A gripper's drive chamber is open at the front, between three jaws, and needs a cover that keeps most chips out and sits flush. It carries no working load.

The housing has a round recess for it, 24.6 mm across and 1.5 mm deep. In the recess floor are three M2.5 threads on a 17.5 mm circle, at 90°, 210° and 330°.

The jaws slide outward at 30°, 150° and 270°. Their necks are 6.98 mm wide and stand up through the cover's plane from radius 7 mm outward when closed. Below the recess floor, each jaw's nose passes at 0.2 mm and the drive comes up to 0.3 mm, so nothing may project downward. Work is dry and indoors. Quantity: 2,000 a year.

With no load to carry, the recess decides nearly everything. Stainless 304 sheet of 1.5 mm fills its depth and needs no paint. At 2,000 a year I have it laser cut, without a press tool, then countersunk, tumbled and passivated.

The disc is 24.1 mm across, 0.25 mm clear all round. Three notches 7.5 mm wide let the necks through with 0.26 mm a side. They start at radius 5.4 mm, 1.6 mm short of the closed necks, and leave webs about 5.8 mm wide between centre and lobes.

Countersunk M2.5 screws keep the front flush. Their 5 mm sinks go 1.05 mm deep and leave 0.8 mm of metal to the rim. The underside stays flat. Notch corners are rounded to 0.3 mm.

CAD program (FreeCAD, mm):

```python
"""Centre plate."""

import FreeCAD as App
import Part
from FreeCAD import Vector

jaw_count, first_jaw = 3, 30
first_recess = first_jaw + 180 / jaw_count
jaw_w = 7
plate_d = 24.1
plate_t = 1.5
notch_w = jaw_w + 0.5
notch_r = 5.4
notch_corner = 0.3
screw_pcd = 17.5
screw_hole_d = 2.9
screw_sink_d = 5

origin = Vector(0, 0, 0)
z_axis = Vector(0, 0, 1)

# The cylinder's seam is turned into the first notch
blank = Part.makeCylinder(plate_d / 2, plate_t).rotated(origin, z_axis, first_jaw)
notch = Part.makeBox(plate_d, notch_w, plate_t + 2, Vector(notch_r, -notch_w / 2, -1))
for i in range(jaw_count):
    blank = blank.cut(notch.rotated(origin, z_axis, first_jaw + i * 360 / jaw_count))
blank = blank.removeSplitter()

# All upright edges are notch corners
corners = [e for e in blank.Edges if e.BoundBox.ZLength > plate_t / 2]
plate = blank.makeFillet(notch_corner, corners)

# 90 degree countersink: as deep as the radius shrinks
sink_depth = (screw_sink_d - screw_hole_d) / 2
screw_x = screw_pcd / 2
hole = Part.makeCylinder(screw_hole_d / 2, plate_t + 2, Vector(screw_x, 0, -1))
sink = Part.makeCone(screw_hole_d / 2, screw_sink_d / 2, sink_depth,
                     Vector(screw_x, 0, plate_t - sink_depth))
for i in range(jaw_count):
    angle = first_recess + i * 360 / jaw_count
    plate = plate.cut(hole.rotated(origin, z_axis, angle))
    plate = plate.cut(sink.rotated(origin, z_axis, angle))

result = plate.removeSplitter()
Part.show(result)
```
